- Holds a fabric waist belt to the hip of a rigid worn frame.
- The belt is 1 mm thick and lies on a plastic block 29 × 9 mm, with corners rounded by 4 mm.
- Behind the block the frame has two M4 threads, 20 mm apart, centred on it. Button heads are 7.6 mm wide and 2.2 mm high.
- The wearer's side is next to the body. A foam pad 5 mm thick lies round the place on three sides, with its cut-out 9 mm or more from the line of the threads. Nothing should stand above the foam.
- Load: the whole device hanging on one hip, about 50 N, doubled for jerks.
- Sweat. The belt comes off for washing.
- 120 a year.

Screw heads alone would press the fabric on two small rings, and the belt could tear out from its holes. One plate under both heads presses it against the whole block instead, over about 215 mm².

Height decides the thickness: 1 mm of belt, 1.52 mm of sheet and a 2.2 mm head make 4.7 mm, just under the 5 mm foam. If the foam is pressed flat, the heads can still be felt.

The outline is 34 × 14 mm, so it covers the block by 2.5 mm all round and stays 2 mm clear of the foam's cut-out. Its ends are rounded by 6.5 mm, since it lies against the body. Two 4.5 mm holes finish it. Laser cutting from 6061 sheet makes the outline and the holes in one step, and aluminium stands up to sweat. But the cut edges are sharp: left square, they could fray the belt and scratch the wearer. Both rims are therefore rounded by 0.3 mm and the holes deburred, by tumbling or by hand, before the plate is fitted. The flat face still reaches 2.2 mm past the block all round, so the belt is pressed over the same area.

The model, in CadQuery:

```python
"""Belt clamp. X runs up the wearer's back and Y to the rear, both from the hip's axis, so the plate's middle is at (60, 28); z = 0 is halfway through the sheet."""

import cadquery as cq

CLEAR = {3: 3.4, 4: 4.5, 5: 5.5, 6: 6.6}
BELT_SCREWS = [(50, 28), (70, 28)]
PLATE_T = 1.52
RIM_R = 0.3  # tumbled or filed after cutting, to spare the belt and the wearer

(x0, y), (x1, _) = BELT_SCREWS
r = 7

clamp = (
    cq.Workplane("XY", origin=((x0 + x1) / 2, y, 0))
    .box(x1 - x0 + 2 * r, 2 * r, PLATE_T)
    .edges("|Z")
    .fillet(r - 0.5)
    .faces("|Z")
    .edges()
    .fillet(RIM_R)  # both rims, not the holes
    .faces(">Z")
    .workplane(origin=(0, 0, 0))
    .pushPoints(BELT_SCREWS)
    .hole(CLEAR[4])
)

result = clamp
```
